Design the ring that joins a pump's plastic manifold to the customer's pipe. Datum: the face that meets the pipe, on the bore's axis.

The pipe side is ASME B16.5 class 150, 1 1/2 inch: 127 mm across, four 5/8 inch holes on 98.4 mm straddling the centre lines, raised face 73 mm across. The customer tightens the bolts to 20 Nm, often unevenly.

The manifold's tube is glass-filled polypropylene. Its end is a taper, 64.7 mm across at 25.4 mm behind the datum and 60.3 mm at 11.4 mm behind it, where its bore is 55.9 mm. The joint must be tight and permanent at 8.4 bar, with acids or waste water at 5 to 60 °C inside. We need 10,000 a year.

A permanent joint to that tube suggests welding, so the ring is the same glass-filled polypropylene. Its socket matches the taper over 14 mm, and the ring is spun on under thrust. The weld area is about 2,800 mm²; pressure over the tube's end gives 2.8 kN, or 1 MPa. Bolt loads come on top.

Uneven bolts bend a flange, so I keep it solid and 25.4 mm thick, including the 1.6 mm raised face. I estimate 34 MPa at 20 Nm, still to be tested. A ring this thick would void in a mould; I turn it from hollow bar, then drill the holes in a jig. At 16 mm they are the next metric drill over 5/8 inch.

Behind the socket the bore narrows as a cone from 55.9 to 41 mm, so there is no square step to collect solids. The welding machine has to stop with the bolt holes at the right angle.

The model, in CadQuery:

```python
"""Flange. Z = 0 is its back, on the manifold's side; the datum, the face that meets the pipe, is at Z = 25.4."""

from math import radians, tan
import cadquery as cq

DRAFT = 0.5
SLOPE = tan(radians(DRAFT))
WALL = 4.5
PORT_X = 148
FLANGE_X = 254
FLANGE_D, FLANGE_T, FLANGE_PCD, FLANGE_HOLE, FLANGE_BORE, RAISED_D, RAISED_H = 127, 25.4, 98.4, 16, 41, 73, 1.6
FLANGE_BACK_X, FLANGE_EDGE = FLANGE_X - FLANGE_T, 3
SOCKET = 14
SCARF = 2.2
ELBOW_R = 29
ELBOW_X = PORT_X + 5
TUBE_END_X = FLANGE_BACK_X + SOCKET


def tube_r(x):
    return ELBOW_R + (x + ELBOW_X) * SLOPE  # the tube tapers with its core


r, face, bore = FLANGE_D / 2, FLANGE_T - RAISED_H, FLANGE_BORE / 2
socket = tube_r(FLANGE_BACK_X)

# cut from solid, and welded onto the tube
flange = (
    cq.Workplane("XZ")
    .moveTo(bore, FLANGE_T)
    .lineTo(RAISED_D / 2, FLANGE_T)
    .lineTo(RAISED_D / 2 + 0.5, face)
    .lineTo(r - FLANGE_EDGE, face)
    .tangentArcPoint((r, face - FLANGE_EDGE), relative=False)
    .lineTo(r, 0)
    .lineTo(socket, 0)
    .lineTo(socket - SCARF, SOCKET)
    .lineTo(tube_r(TUBE_END_X) - WALL, SOCKET)
    .lineTo(bore, face)
    .close()
    .revolve(360, (0, 0, 0), (0, 1, 0))
    .faces("<Z")
    .workplane(origin=(0, 0, 0))
    .polarArray(FLANGE_PCD / 2, 45, 360, 4)
    .hole(FLANGE_HOLE)
)

result = flange
```
